An engine's cooling fan draws air through a ring, and this part screens one half of its open face, to one side of the vertical centre line; a second one, turned round, screens the other, so 400 are needed a year. From the fan's axis, the ring is 404 mm across outside, and two M6 lugs, 22 mm across, stand at a radius of 210 mm, 30 degrees above and below horizontal. The fan runs 30 mm behind the ring's face. A fixed sleeve of 70 mm passes through the middle, and a collar of 130 mm on it, 17 mm in front of the ring's face, screens the centre; both move up to 4 mm with the engine. Openings must keep fingers out to ISO 13857, yet let the air through, and the guard goes on with engine and radiator in place.

Because the sleeve is already there, the guard has to close round it from the side. A flat half disc does that, and both halves come from one drawing. Laser cutting makes it in one step from 2 mm DC01.

ISO 13857 asks for 20 mm behind a slot 8 mm wide. The fan is 30 mm back, and still 26 mm if the engine moves 4 mm toward the guard. I therefore cut 8 mm slots, in eleven arcs at 13 mm steps. The bars between them are 5 mm wide, and about half of the face stays open to the air.

Long slots would let the bars bend apart, so two spokes 16 mm wide divide each arc into three. The eye is 78 mm across. That leaves 4 mm round the sleeve, and at most 8 mm on one side when the engine moves, for which the fan's 26 mm is enough. An eye of 100 mm would leave the sleeve more room, and the 130 mm collar would still overlap it, but the 15 mm gap between collar and guard would then miss ISO 13857: it asks for 120 mm behind such a gap, and a finger would meet the fan after about 47 mm. At full travel the sleeve just touches the guard, which does no harm, as it does not turn. Two ears match the ring's lugs.

The part in CadQuery (millimetres):

```python
"""Fan guard. One of two halves, which close round the fan's shaft."""

import math
import cadquery as cq

CLEAR = {3: 3.4, 4: 4.5, 5: 5.5, 6: 6.6, 8: 9, 10: 11, 12: 13.5, 16: 17.5}
FIT = 0.25  # each half stops this far short of the centre line
FAN_RING, FAN_GUARD_T, FAN_GUARD_EYE, FAN_GUARD_PCD, FAN_LUG = (404, 81), 2, 78, 420, (22, 18)  # the eye leaves 4 round the sleeve, which moves by 4, so no gap there is over 8
FAN_SLOTS, FAN_SLOT_W, FAN_SPOKE = range(62, 193, 13), 8, 8  # the radii of the guard's slots; ISO 13857 asks 20 behind a slot of 8, and the fan runs 30 behind


def polar(point, distance, angle):
    return point[0] + distance * math.cos(math.radians(angle)), point[1] + distance * math.sin(math.radians(angle))


def arc_slot(sketch, radius, start, end):
    """A round-ended slot along an arc about the origin."""
    w = FAN_SLOT_W / 2
    middle = (start + end) / 2
    return (
        sketch.moveTo(*polar((0, 0), radius + w, start))
        .threePointArc(polar((0, 0), radius + w, middle), polar((0, 0), radius + w, end))
        .threePointArc(polar(polar((0, 0), radius, end), w, end + 90), polar((0, 0), radius - w, end))
        .threePointArc(polar((0, 0), radius - w, middle), polar((0, 0), radius - w, start))
        .threePointArc(polar(polar((0, 0), radius, start), w, start - 90), polar((0, 0), radius + w, start))
        .close()
    )


FAN_GUARD_BOLTS = [polar((0, 0), FAN_GUARD_PCD / 2, angle) for angle in (30, -30)]

r = FAN_RING[0] / 2

slots = cq.Workplane("XY")
for radius in FAN_SLOTS:
    end = math.degrees((FAN_SPOKE + FAN_SLOT_W / 2) / radius)
    for start in (-90, -30, 30):
        slots = arc_slot(slots, radius, start + end, start + 60 - end)
slots = slots.extrude(FAN_GUARD_T)

other_half = cq.Workplane("XY").center(FIT - r, 0).rect(2 * r, 3 * r).extrude(FAN_GUARD_T)

result = (
    cq.Workplane("XY")
    .circle(r)
    .circle(FAN_GUARD_EYE / 2)
    .extrude(FAN_GUARD_T)
    .pushPoints(FAN_GUARD_BOLTS)
    .circle(FAN_LUG[0] / 2)
    .extrude(FAN_GUARD_T)
    .pushPoints(FAN_GUARD_BOLTS)
    .circle(CLEAR[6] / 2)
    .cutBlind(FAN_GUARD_T)
    .cut(other_half)
    .cut(slots)
)
```
